Covers the drive motors and cables of a mower, between the engine and the electrical box. Datum: the box's front wall, at the frame rails' upper face; sizes in mm, measured forward.

- Rails: 30 wide, outer faces 295 either side of the middle. A fixing point on each, 349 forward and 281 out.
- Two brackets on the box: upper faces 96 up, fixing points 32 forward and 210 out.
- The box's lid overlaps its front wall by 2.
- Motors reach 49 up, cables about 80.
- A separate 3 mm steel rib, 18 deep, is welded across under the cover, 141 forward; the cables reach 72 up there.
- The engine rises through this area to 126 up. Its starter handle then comes to 202 from the box and 138 out.
- The 0.5 kg transmitter is parked on top.
- Rain and sun. One a machine, 500 a year.

The engine must come up past the cover, so the cover is a U in plan: one 2 mm S235 sheet with a bay open to the front. The bay is 354 mm wide and ends 198 from the box, 4 clear of the raised starter handle, with 35 mm corner radii.

The sheet lies on the box's brackets at 96 mm. At the front, two 20 mm wide legs fold down to the rails and end in feet, so no separate posts are needed. All four fixings are 6.6 mm holes for M6.

A flat sheet this wide would drum. Lips 14 mm deep along the sides and the front edges stiffen those edges and shed rain outside the rails; overall it is 596 wide. They do little for the flat span behind the bay, 420 mm between the brackets, so the cover must not go without the rib welded under it there. The rear edge stops 4 mm from the box's wall and so 2 from its lid. The rear corners are rounded to 64 mm.

The part in OpenSCAD (millimetres):

```openscad
// Top cover. The box's front wall is x = 316, forward is -x, and the rails' upper face is z = 340.

$fn = 192;
eps = 0.01;

SIDES = [-1, 1];
CLEAR_M6 = 6.6;
RAIL_TOP = 340;
SHEET = 2;
COVER_TOP = 438;
COVER_X = -20;
COVER_BACK = 312;
COVER_Y = 298;
COVER_LIP = 14;
COVER_R = 64;
BAY_X = 118;
BAY_Y = 177;
BAY_R = 35;
LEG_W = 20;
FOOT_SCREW = [-33, 281];
COVER_SCREW = [284, 210];

t = SHEET;
low = COVER_TOP - COVER_LIP;
front = COVER_X + 2 * SHEET;
edge = COVER_Y - 2 * SHEET;

// A rectangle from the origin, with the corner there rounded.
module rounded_corner(a, b, r) {
    hull() {
        translate([r, r]) circle(r);
        translate([r, 0]) square([a - r, b]);
        translate([0, r]) square([a, b - r]);
    }
}

// The section of a sheet t thick, bent to an inside radius of t.
// The outer corner is at the origin; the arms reach a along x and b along y.
module folded(a, b) {
    difference() {
        rounded_corner(a, b, 2 * t);
        translate([t, t]) rounded_corner(a, b, t);
    }
}

// A rectangle from x0 to x1 and y either way, with the corners at x1 rounded.
module rounded_end(x0, x1, y, r) {
    hull() {
        translate([x0, -y]) square([1, 2 * y]);
        for (s = SIDES)
            translate([x1 - r, s * (y - r)]) circle(r);
    }
}

module top() {
    translate([0, 0, COVER_TOP - t])
        linear_extrude(t)
            difference() {
                rounded_end(front, COVER_BACK, edge, COVER_R);
                rounded_end(front - 1, BAY_X, BAY_Y, BAY_R);
            }
}

module front_lip() {
    translate([COVER_X, edge - 1, COVER_TOP])
        rotate([90, 0, 0])
            linear_extrude(edge - 1 - BAY_Y)
                mirror([0, 1]) folded(front + 5 - COVER_X, COVER_LIP);
}

module leg() {
    translate([COVER_X + t, edge - 1, RAIL_TOP])
        rotate([90, 0, 0])
            linear_extrude(LEG_W)
                mirror([1, 0])
                    folded(COVER_X + t - (FOOT_SCREW[0] - 11), low + 2 - RAIL_TOP);
}

module side_lip() {
    translate([front + 1, COVER_Y, COVER_TOP])
        rotate([90, 0, 90])
            linear_extrude(COVER_BACK - 66 - front)
                rotate(180) folded(COVER_Y - (edge - 5), COVER_LIP);
}

module screw_hole(p, z) {
    translate([p[0], p[1], z - eps])
        cylinder(d = CLEAR_M6, h = t + 2 * eps);
}

module both_sides() {
    children();
    mirror([0, 1, 0]) children();
}

difference() {
    union() {
        top();
        both_sides() {
            front_lip();
            leg();
            side_lip();
        }
    }
    both_sides() {
        screw_hole(FOOT_SCREW, RAIL_TOP);
        screw_hole(COVER_SCREW, COVER_TOP - t);
    }
}
```
